- Closes a small wiring chamber behind a motor in a drone's camera gimbal.
- The chamber is a round bore, 21 mm across and 6.5 mm deep, in a plastic arm. Datum: the centre of its open end.
- The flat land around the bore is only 24 mm across on the smaller of the two arms that use this part.
- Fine wires and solder joints fill the chamber; leave them at least 5 mm of its depth and an 18 mm wide way in.
- It carries no load beyond a finger's push, but must keep out rain and dust.
- It has to come off for repair.
- -20 to 50 °C, in sun. 1,000 a year.

This is a lid with no load, weighing under a gram. Sintered PA12 needs no tool, and a year's supply nests in little room in the powder bed. Paint closes the surface and shields it from sun.

The disc is 1.2 mm thick and 23 mm across. That covers the 21 mm bore by 1 mm all round and stays inside the 24 mm land. Its outer edge is bevelled.

A ring of 20.4 mm centres the cap in the bore, with 0.3 mm a side. The arm is sintered PA12 too, and each diameter can be out by about 0.3 mm. With only 0.1 mm a side, ring and bore could overlap by 0.4 mm even before paint; at 20.4 mm, both come to 20.7 mm at worst, and the cap just goes in. That leaves no room for paint, so the ring is masked, and the designer of the two arms is asked to mask their 21 mm bores. If both diameters are out the other way, the play grows to 0.6 mm a side, so the fitter evens up the rim on the land while the sealant is wet. The ring is only 1 mm deep and 1 mm thick. It leaves 5.5 mm of depth and an opening for the wires of 18.4 mm. Sealant under the rim holds the cap and keeps water out; a blade cuts it for repair. Screws would need bosses that the narrow land has no room for.

The part in build123d (millimetres):

```python
"""Motor cap."""

from build123d import *

CHAMBER_D = 21


def outline(points, radius=0):
    """A polygon; a point's third number is the radius of its corner."""
    with BuildSketch() as sketch:
        with BuildLine():
            Polyline(*[tuple(p[:2]) for p in points], close=True)
        make_face()
        for p in points:
            if r := (p[2] if len(p) > 2 else radius):
                fillet(sketch.vertices().sort_by_distance((*p[:2], 0))[0], r)
    return sketch.face()


def revolved(profile):
    """A piece that is one revolve of (diameter, z) corners."""
    with BuildPart() as piece:
        with BuildSketch(Plane.XZ):
            add(outline([(p[0] / 2, *p[1:]) for p in profile]))
        revolve(axis=Axis.Z)
    return piece.part


rim, spigot = CHAMBER_D + 2, CHAMBER_D - 0.6  # the spigot's play takes up the spread of two sintered pieces; mask it from paint

result = revolved([(0, 1.2), (rim - 1.4, 1.2), (rim, 0.6), (rim, 0), (spigot, 0), (spigot, -1), (spigot - 2, -1), (spigot - 2, 0), (0, 0)])
```
